Between the base plate of a lift stand and the column above it, a 12 mm gap has to be filled by a piece that carries the column and holds the foot of the post behind it. With the column's drive shaft as datum, the column's flat underside reaches from 31 mm behind to 35 mm ahead and is 94 mm wide; the post is a 15 × 50 bar from 48 to 33 mm behind, with two M6 threads in its end, 14 mm either side of the middle, and can be sawn to any length. The plate is 6 mm thick and may be drilled anywhere under the piece, the load is up to 450 N downwards, and the gantry works indoors; 120 a year.

A flat seat and an upright post are wanted from one piece, so this is a 101 × 96 × 12 block of 6061-T6, milled in two set-ups.

The column stands on the flat top. Behind it a groove 15.2 wide and 6 deep runs right across, and the 15 mm post drops into it. The groove places the post front to back and keeps it square to the column while its screws are tightened. Its walls don't hold the post upright: 0.2 mm of play in 6 mm of depth would let it lean by 0.2 / 6, about 2°. What keeps the post from rocking about the line of its two screws is its own 15 mm wide end, which they pull flat onto the groove's floor, so that end must be cut square. On a flat top a post 6 mm shorter would stand as firmly; the groove is there only to place it. Two 6.6 mm holes in the groove's floor let M6 screws pass from under the base plate into the post's end, pulling plate, shoe and post together.

Two M6 threads, 15 mm ahead of the shaft and 30 mm to either side, hold the front of the shoe to the plate from below. Nothing stands proud of the top, where the column sits. The top edges have a 0.5 mm lead-in for the post.

CAD program (FreeCAD, mm):

```python
"""Post shoe."""

import FreeCAD as App
import Part
from FreeCAD import Vector

DOWN = Vector(0, 0, -1)
SIDES = (-1, 1)
CLEAR = {6: 6.6}
LEAD_IN = 0.5
BASE_Z = 46
BASE_T = 6
SHOE_X, SHOE_GROOVE, SHOE_BOLT = (-66, 35), 6, (15, 30)
POST_T = 15
POST_BOLT_Y = 14
COLUMN_BACK = -31
COLUMN_HALF = 46
COVER_T = 2
COLUMN_Z = 64
SHOE_Z = BASE_Z + BASE_T
COVER_BACK, COVER_HALF = COLUMN_BACK - COVER_T, COLUMN_HALF + COVER_T
POST_BACK, POST_X = COVER_BACK - POST_T, COVER_BACK - POST_T / 2


def block(xs, ys, zs):
    return Part.makeBox(xs[1] - xs[0], ys[1] - ys[0], zs[1] - zs[0], Vector(xs[0], ys[0], zs[0]))


def drill(part, points, way, d, depth):
    """Cuts one kind of hole at each point; way leads into the metal."""
    return part.cut([Part.makeCylinder(d / 2, depth, point, way) for point in points])


def rim(part, z):
    """The edges of the level faces at one height."""
    return [e for e in part.Edges if abs(e.CenterOfMass.z - z) < 0.01]


height = COLUMN_Z - SHOE_Z
shoe = block(SHOE_X, (-COVER_HALF, COVER_HALF), (0, height))
shoe = shoe.makeFillet(5, [e for e in shoe.Edges if e.BoundBox.ZLength > height / 2])
shoe = shoe.cut(block((POST_BACK - 0.1, COVER_BACK + 0.1), (-COVER_HALF, COVER_HALF), (height - SHOE_GROOVE, height)))
shoe = shoe.makeChamfer(LEAD_IN, rim(shoe, height))
shoe = drill(shoe, [Vector(POST_X, s * POST_BOLT_Y, height - SHOE_GROOVE) for s in SIDES], DOWN, CLEAR[6], height - SHOE_GROOVE)
shoe = drill(shoe, [Vector(SHOE_BOLT[0], s * SHOE_BOLT[1], height) for s in SIDES], DOWN, 6, height)

result = shoe
Part.show(result)
```
